Please design the seal between a robot's deck and the row of sheet covers on top of it. Hose spray must not get in (IP65).

All sizes are centred on the deck's opening. A raised rim stands on the deck, 330 × 1,243.8 mm over its outer faces, with square corners. The covers drop over it. Their walls are 2 mm thick and measure 336 × 1,248 mm outside. M8 screws in the rim hold the covers' lower edges 2 mm above the deck; they pass through 10 mm holes in the covers, so a cover can sit up to 1 mm higher or lower. The flat of the deck ends at 341 × 1,261 mm, where it bends down.

Three covers share the seal, and each comes off separately for service. Foam arches close the 4 mm gaps between them, and the arches' feet press on this seal. Sun, 40 °C air and heat from fires act on it. 60 a year.

The 2 mm gap and a 2 mm wide edge call for something soft. Closed-cell EPDM foam, 3 mm thick, is squeezed by a third under the covers' edges, without pushing hard on thin sheet. EPDM stands sun, and heat that would leave polyethylene foam flat. The play in the screw holes is as large as the whole squeeze, so each cover must be pressed down to the 2 mm gap before its screws are tightened.

It is one closed frame, laser-cut from sheet. With no joints in it, no leak path can line up with the gaps between the three covers.

The inside, 330 × 1,243.8 mm, fits round the rim, which locates the frame while the covers are off. The outside is 340 × 1,252 mm, 2 mm beyond the covers' walls all round, so the edge still lands on foam when a cover sits to one side. It also stays on the flat of the deck. The band is only 5 mm wide along the sides and 4.1 mm at the ends, so it needs the rim's support when it is laid.

The part in FreeCAD (millimetres):

```python
"""Hood gasket."""

import FreeCAD as App
import Part
from FreeCAD import Vector

HULL_L = 1340
HOOD_W, HOOD_T, HOOD_INSET = 336, 2, 46
FOAM_T = 3
COAMING_X, COAMING_Y = HOOD_W / 2 - HOOD_T - 1, HOOD_INSET + HOOD_T + 0.1  # the covers have 1 of play a side, which rubber washers fill, and slide together lengthwise

width, length = HOOD_W + 4, HULL_L - 2 * HOOD_INSET + 4
gasket = Part.makeBox(width, length, FOAM_T, Vector(-width / 2, -length / 2, 0))
corners = [e for e in gasket.Edges if abs(e.CenterOfMass.z - FOAM_T / 2) < 0.01]
gasket = gasket.makeFillet(3, corners)

opening_l = HULL_L - 2 * COAMING_Y
opening = Part.makeBox(2 * COAMING_X, opening_l, FOAM_T + 2, Vector(-COAMING_X, -opening_l / 2, -1))
gasket = gasket.cut(opening)

result = gasket
Part.show(result)
```
